When a technician pushes an 8 kg electronics drawer into a patrol robot's steel tub, two of these parts, one on each side, end its travel and must take a 200 N shove between them. Each stands on a steel ledge that reaches 25 mm inward from the tub's wall and ends 265 mm from the tub's middle; the drawer is 2 mm sheet with a lip 16 mm high, and its corner is notched 12 mm wide, with the notch's end face 253 mm from the middle and 3 mm of side play to each wall. We need 300 a year, for a damp place that nobody cleans.

The stop has to meet the end of the notch squarely, wherever the drawer lies within its side play. A piece of 12 mm square steel bar does that. Set against the wall, with its face at 253 mm, it fills the last 12 mm of the ledge and overlaps the notch's end by 9 mm when the drawer is centred.

It is 16 mm high, as high as the drawer's lip, so the lip's end bears on it as well as the thin sheet. Half the shove at its very top gives 100 × 16 / 288 mm³ = 6 MPa, so strength doesn't set the size.

S235 can be welded straight to the ledge and painted with the tub. The weld runs across the flush ends of bar and ledge at 265 mm, up the corner between the bar's rear face and the wall, and along the bar's top against the wall. There must be none on the face at 253 mm or on the inner side, where a bead would stand in the drawer's way; the joints there get paintable seam sealer, wiped flush, before the paint, so that damp can't creep in behind it. The bar needs only a saw cut at each end and a turn in the tumbler to take off the burrs; there are no holes or screws to work loose.

The model, in FreeCAD:

```python
"""Stop for the drawer, whose floor is the tub's cover. The origin is the middle of its foot, 259 mm from the tub's middle and 6 mm from the wall; z points up."""

import FreeCAD as App
import Part
from FreeCAD import Vector

COVER_LIP = 16
COVER_STOP = 12

stop = Part.makeBox(COVER_STOP, COVER_STOP, COVER_LIP, Vector(-COVER_STOP / 2, -COVER_STOP / 2, 0))

result = stop
Part.show(result)
```
